An insulated door closes against a flat painted steel front with 16 mm between them. A seal runs round the back of the door in four lengths. Yours are the two horizontal ones, at top and bottom.

The seal must pull itself shut by a flexible magnet strip, 9 x 3 mm and 720 mm long, which slides in from the end and needs a little freedom. The door may hang a millimetre or so out of true, and the seal must still find the steel. One hand should open the door, with about 35 N for all four lengths.

At the corners your lengths meet upright ones of the same width at 45°. The uprights' centre lines are 748 mm apart. The door's back offers a band 22 mm high for fixing. Expect room air, ethanol wipes and many openings a day. 4,000 lengths a year.

One constant section, cut to length, is an extrusion job: the die is cheap and corners need only a mitre saw and glue, which shuts the joint to the upright length. EPDM stays soft and bears ethanol.

The section is 16 mm high to fill the gap and 16 mm wide, so it sits inside the 22 mm band. It has three zones. A flat foot, 1.5 mm thick, is glued to the door. Above it a hollow fold with walls of about 0.7 mm narrows to a waist and opens again, like one pleat of a bellows. It stretches or shortens easily, so the magnet can draw the face home even if the door hangs slightly out of true.

At the front is a closed pocket of 9.4 x 3.3 mm, in which the strip slides freely. Only 0.8 mm of rubber lies between strip and steel, because pull falls quickly with distance.

Both ends are mitred at 45°, with 748 mm on the centre line.

The part in build123d (millimetres):

```python
"""Level seal."""

from build123d import *

DOOR_BACK = -16
SEAL_X = 374
SEAL_W = 16
RIGHT, LEFT = Rot(0, 90, 0), Rot(0, -90, 0)
SIDES = {-1: LEFT, 1: RIGHT}
SEAL_SECTION = [(8, 0), (8, 1.5), (2.8, 5.5), (8, 9.5), (6, 11), (6, -DOOR_BACK)]  # a soft fold, so that the magnet draws it home
SEAL_ROOMS = [[(6.85, 1.5), (1.65, 5.5), (6.85, 9.5), (5.75, 10.3)], [(4.7, 11.9), (4.7, 15.2)]]  # the magnet strip slides into the second


def mirrored(half):
    return half + [(-x, y) for x, y in reversed(half)]


length = 2 * SEAL_X

with BuildPart() as p:
    with BuildSketch(Plane.YZ):
        Polygon(mirrored(SEAL_SECTION), align=None)
        for room in SEAL_ROOMS:
            Polygon(mirrored(room), align=None, mode=Mode.SUBTRACT)
    extrude(amount=length / 2 + SEAL_W, both=True)
    for s in SIDES:
        split(bisect_by=Plane((s * length / 2, 0, 0), z_dir=(-s, 1, 0)))

result = p.part
```
